A lead-screw nut raises a noodle machine's dough carriage through this crosspiece, which joins it to two 16 mm posts 100 mm either side of the screw, each held by an M8 screw from below; the force is 500 N, at most 900 N, and 500 are needed a year. The nut has a 28 mm body and a 50 mm flange below, with four M5 screws on a 38 mm circle. Frame walls stand 118 mm from the screw on both sides, with stop screws reaching in to 110 mm on which it must land, and sensors at 114.8 mm on one side that need metal within 1 mm; bearing housings inside the walls, from 92 mm outward, begin 23 mm to one side of the posts' plane.

I mill this from 6061, 12 mm thick: it is light, takes threads, and one outline with a few holes suits 500 a year.

The bar is 228 mm long. Its ends pass 4 mm from the walls, overlap the stop screws by 4 mm and come within 0.8 mm of the sensors, so they need no separate flag.

It is 32 mm wide, which clears the bearing housings by 7 mm. The nut's flange needs more, so only the middle widens to a 56 mm round boss, blended in with 10 mm radii. A bar that wide all along would hit the housings.

The posts sit in recesses 2 mm deep and 16.2 mm wide, which locate them. At 900 N the middle carries 450 N × 100 mm on 667 mm³ beside the nut's bore, or 67 MPa, well under the alloy's yield.

The model, in FreeCAD:

```python
"""Yoke."""

from math import sqrt
import FreeCAD as App
import Part
from FreeCAD import Vector

CLEAR = {3: 3.4, 4: 4.5, 5: 5.5, 6: 6.6, 8: 9, 10: 11}
POST_Y = 100
POST_D = 16
POST_SINK = 2
BUSH_PCD = 38
BUSH_HOLES = [(i * BUSH_PCD / sqrt(8), j * BUSH_PCD / sqrt(8)) for i in (-1, 1) for j in (-1, 1)]
YOKE_T = 12
YOKE_L = 228
YOKE_B = 32
YOKE_BOSS = 56
LIFT_NUT_D = 28


def upright_edges(shape):
    return [e for e in shape.Edges if abs(e.CenterOfMass.z + YOKE_T / 2) < 0.01]


def yoke_blank():
    bar = Part.makeBox(YOKE_L, YOKE_B, YOKE_T, Vector(-YOKE_L / 2, -YOKE_B / 2, -YOKE_T))
    bar = bar.makeFillet(4, upright_edges(bar))
    boss = Part.makeCylinder(YOKE_BOSS / 2, YOKE_T, Vector(0, 0, -YOKE_T))
    blank = bar.fuse(boss).removeSplitter()
    corners = [
        e for e in upright_edges(blank)
        if abs(e.CenterOfMass.x) < YOKE_BOSS / 2 and abs(e.CenterOfMass.y) > 1
    ]
    return blank.makeFillet(10, corners)


def hole(radius, x=0, y=0):
    return Part.makeCylinder(radius, YOKE_T + 2, Vector(x, y, -YOKE_T - 1))


holes = [hole(LIFT_NUT_D / 2 + 0.1)]
for x, y in BUSH_HOLES:
    holes.append(hole(2.5, x, y))
for x in (-POST_Y, POST_Y):
    holes.append(hole(CLEAR[8] / 2, x))
    holes.append(Part.makeCylinder(POST_D / 2 + 0.1, POST_SINK + 1, Vector(x, 0, -POST_SINK)))

yoke = yoke_blank()
for h in holes:
    yoke = yoke.cut(h)

result = yoke
Part.show(result)
```
